Four of these hold a robot's upper equipment deck exactly 120 mm above the lower one, indoors, and 400 are needed a year. Measured from the lower deck's top face, that deck is 3 mm thick with a 10.3 mm hole, and under it stands a 20 mm round post with an M6 thread, 18 mm deep, in line with the hole; the upper deck is 6 mm thick with a 6.6 mm hole. Each one carries up to 250 N in compression and 125 N in pull when somebody pushes the robot's chest, and it must stand in its place by itself while the upper deck is lowered on.

Length and squareness matter here; strength hardly does. I turn it from 20 mm aluminium 6061 bar, the same diameter as the post below. With its bore it has 280 mm² of section, so 250 N is under 1 MPa. The screw squeezes it far harder: tightened to 6 N m it pulls with about 6 / (0.2 x 0.006) = 5000 N. Together that is 19 MPa, and 6061-T6 yields at about 275. The same squeeze keeps the joint shut under the 125 N pull.

One M6 x 140 screw passes through everything from above: 6 + 120 + 3 mm leaves 11 mm in the lower thread. So this piece needs no threads, only a 6.6 mm hole. At over 120 mm that is a long way for a drill, so it is drilled halfway from each end.

A 10 mm spigot drops into the lower deck's hole with 0.15 mm of play all round and keeps the post in place before the screw arrives. It is 2.5 mm long in a 3 mm deck, so the wide shoulder bears and the spigot never touches the post below. The outer edges have 0.4 mm chamfers.

The model, in CadQuery:

```python
"""Upper post. A spacer: one long screw draws both decks and it onto the post below."""

import cadquery as cq

CLEARANCE = {2.5: 2.9, 3: 3.4, 4: 4.5, 5: 5.5, 6: 6.6}
POST_D = 20
POST_L = 120
POST_SPIGOT = (10, 2.5)
BREAK = 0.4  # lead-in chamfer on turned edges

spigot = (
    cq.Workplane("XY")
    .circle(POST_SPIGOT[0] / 2)
    .extrude(-POST_SPIGOT[1])
    .faces("<Z")
    .edges()
    .chamfer(BREAK)
)

post = (
    cq.Workplane("XY")
    .circle(POST_D / 2)
    .extrude(POST_L)
    .faces("<Z or >Z")
    .edges()
    .chamfer(BREAK)
    .union(spigot)
    .faces(">Z")
    .workplane()
    .hole(CLEARANCE[6])
)

result = post
```
